Two round pieces of a robot's wrist are bolted together end to end, and this part goes between them. From the first face, Ø144, a bearing flange of Ø84 stands out 6 mm. The second piece, also Ø144, has a centring lip of Ø84 × 3. The two must share one axis without touching at the middle. Twelve M6 screws on Ø116 pass through and clamp the joint, which carries 600 Nm of torque at peak and is bent with about 850 Nm in a brake stop. The rim is exposed to oil mist and wash water, and coatings in the clamped faces are not wanted, since they settle. The yearly need is 150.

Flange and lip have the same diameter, so a ring with one straight Ø84 bore centres each on the other. Together they take 6 + 3 = 9 mm of its length. A thickness of 10 mm keeps them 1 mm apart.

Bare stainless steel 304 needs no coating, which suits both the clamped faces and the wet rim. Turning from hollow bar gives the bore and both faces with little waste, and the twelve Ø6.6 holes are drilled afterwards.

Friction carries the torque: 600 / (12 × 0.058) = 860 N at each screw, which at a friction of 0.1 asks for 8.6 kN of clamping. Bending pulls the worst screw with 850 / (6 × 0.058) = 2.4 kN, and an M6 can give both. The outside is Ø147, so the ring stands 1.5 mm proud all round. Small chamfers in the bore lead the flange and the lip in.

The model, in OpenSCAD:

```openscad
// Spacer ring.

$fn = 96;
eps = 0.01;

M6_CLEAR = 6.6;

SPACER_T = 10;
SPACER_D = 147;
WRIST_BOLTS_PCD = 116;
WRIST_BOLTS_ANGLES = [15 : 30 : 345];
CARTRIDGE_FLANGE = 84;

INNER_CHAMFER = 0.5;
OUTER_CHAMFER = 1;

// The places of a circle of bolts.
module circle_of(pcd, angles) {
    for (a = angles)
        rotate([0, 0, a])
            translate([pcd / 2, 0, 0])
                children();
}

// The ring, with its edges chamfered.
module spacer() {
    ri = CARTRIDGE_FLANGE / 2;
    ro = SPACER_D / 2;
    rotate_extrude($fn = 360)
        polygon([
            [ri + INNER_CHAMFER, 0],
            [ro - OUTER_CHAMFER, 0],
            [ro, OUTER_CHAMFER],
            [ro, SPACER_T - OUTER_CHAMFER],
            [ro - OUTER_CHAMFER, SPACER_T],
            [ri + INNER_CHAMFER, SPACER_T],
            [ri, SPACER_T - INNER_CHAMFER],
            [ri, INNER_CHAMFER]
        ]);
}

difference() {
    spacer();
    circle_of(WRIST_BOLTS_PCD, WRIST_BOLTS_ANGLES)
        translate([0, 0, -eps])
            cylinder(d = M6_CLEAR, h = SPACER_T + 2 * eps);
}
```
